A sealed spring tie pulls two ball sockets of a food robot together. A plunger slides out of the tie's tube through this part, which closes the tube's mouth. Positions count from the tube's end.

- Tube: 20 mm outside, M18 x 1 thread inside, 11 mm deep. The last 1.5 mm are bored to 18.2 mm for a 16.5 x 1 O-ring.
- Plunger: 7.92 mm, polished stainless steel, sealed by an 8 x 1.5 O-ring.
- Plunger's head: 20 mm across, 7 mm outside the tube's end. It must be free to come 3 mm closer.
- Spring: 16.3 mm outside, 10.3 mm inside. It rests 9 mm inside the tube and pushes outward with 402 N, or 602 N when the tie is pulled open.
- The plunger moves little but often, over food, under jets.
- For 200 robots with six ties each, 1,200 a year.

The gland is at once plug, spring seat, plunger guide and seal carrier. Acetal suits all four: it slides on steel without galling and, as copolymer, takes caustic. Chlorine attacks it in time, so its life in the wash is to be tested. It is turned from rod in one chucking, which keeps bore and thread in line.

The M18 x 1 thread carries the spring. At 602 N its shear is about 602/(π × 17 × 7/2) = 3.2 MPa, low for acetal. A flange of 20 mm stops on the tube's end and runs flush with it. It is 4 mm thick, which leaves the plunger's head 3 mm of travel.

The 8 mm bore is 13 mm long and guides the plunger. In it, a groove of 10.3 mm squeezes the 1.5 mm cord by 21 %. Outside, the thread's 16.6 mm relief doubles as the groove for the second O-ring: 0.8 mm for a 1 mm cord.

Two flats on the flange, 17 mm across and 3 mm high, take a thin spanner, such as a cone spanner of 2 mm. A common one is too thick: until the tie is fitted, the spring holds the plunger's head against the flange.

CAD program (CadQuery, mm):

```python
"""Tie gland. Seats the spring, guides the plunger and holds the O-rings for plunger and tube.

z rises outward from the pin at the tie's other end; the tube's end, from which the brief counts, lies at z = 126.
"""

import cadquery as cq

ROD_SPAN = 165
TIE_D = 20
FORK_L = 25
TIE_WEAR = 3
PLUNGER_D = 8
PLUNGER_HEAD = 7
TIE_GLAND_HEAD, TIE_GLAND_L, TIE_GLAND_FLATS = 4, 9, 17
TIE_END = ROD_SPAN - FORK_L - PLUNGER_HEAD - TIE_WEAR - TIE_GLAND_HEAD  # of the tube
TIE_THREAD_D = 18
TIE_GLAND_RELIEF, TIE_GLAND_GROOVE = (16.6, TIE_END - 1.5, 1.5), (10.3, TIE_END, 2)


def groove(d, root, start, width):
    """Corners of a groove in a diameter, with z rising."""
    return (d, start), (root, start), (root, start + width), (d, start + width)


inner, top = TIE_END - TIE_GLAND_L, TIE_END + TIE_GLAND_HEAD

# Half section as (diameter, z), with the chamfers of thread and head
corners = [
    (PLUNGER_D, inner),
    (TIE_THREAD_D - 2 * 0.7, inner),
    (TIE_THREAD_D, inner + 0.7),
    *groove(TIE_THREAD_D, *TIE_GLAND_RELIEF)[:3],
    (TIE_D, TIE_END),
    (TIE_D, top - 0.4),
    (TIE_D - 2 * 0.4, top),
    (PLUNGER_D, top),
    *groove(PLUNGER_D, *TIE_GLAND_GROOVE)[::-1],
]
part = (
    cq.Workplane("XZ")
    .polyline([(d / 2, z) for d, z in corners])
    .close()
    .revolve(360, (0, 0, 0), (0, 1, 0))
)

flats = (
    cq.Workplane("XY", origin=(0, 0, TIE_END + 1))
    .pushPoints([(0, s * (TIE_GLAND_FLATS / 2 + 10)) for s in (1, -1)])
    .rect(3 * TIE_GLAND_FLATS, 20)
    .extrude(top - (TIE_END + 1))
)

result = part.cut(flats)
```
